Two coil springs press the drive wheel of a driverless truck on the floor. Each stands round a fixed upright post, and this part holds its upper end down.
- Post: 40 mm in diameter, flat on top, with an M16 thread on its axis
- Spring: 86 mm outside, 11 mm wire; it pushes up with 2.6 kN at rest and 3.5 kN when fully pressed
- A sleeve, 60 mm outside and 44 inside, slides on the post within the spring. At the end of its upward travel it strikes this part
- Dry indoor use, with shocks from floor joints
- Needed: 300 a year

A flat disc does all three jobs: it seats on the post, covers the spring and stops the sleeve. It is laser-cut from 12 mm S355 and zinc plated, with no machining.

Its 90 mm diameter reaches 2 mm past the spring all round. The 17.5 mm hole clears an M16 bolt and leaves a broad ring on the post's end.

The spring pushes up at a mean diameter of 75 mm, and the bolt's head, 24 mm across flats, holds the disc down, so the lever is 25.5 mm. With 3.5 kN that is 89 N m, spread over the 75 mm round the head: about 49 MPa. A much thinner disc would carry the spring. The rest of the thickness is there for the sleeve's blows, which I can't calculate well.

The part in build123d (millimetres):

```python
"""Spring cap."""

from functools import cache
from build123d import *

CLEAR = {3: 3.4, 4: 4.5, 5: 5.5, 6: 6.6, 8: 9, 10: 11, 12: 13.5, 14: 15.5, 16: 17.5, 20: 22}
CAP_D = 90
CAP_T = 12


def rounds(d, z0, z1, points=((0, 0),), mode=Mode.ADD):
    with Locations(*[(u, v, (z0 + z1) / 2) for u, v in points]):
        Cylinder(d / 2, abs(z1 - z0), mode=mode)


@cache
def make_spring_cap():
    return tube(CAP_D, CLEAR[16], CAP_T)


def tube(outer, inner, length):
    with BuildPart() as piece:
        rounds(outer, 0, length)
        rounds(inner, 0, length, mode=Mode.SUBTRACT)
    return piece.part


result = make_spring_cap()
```
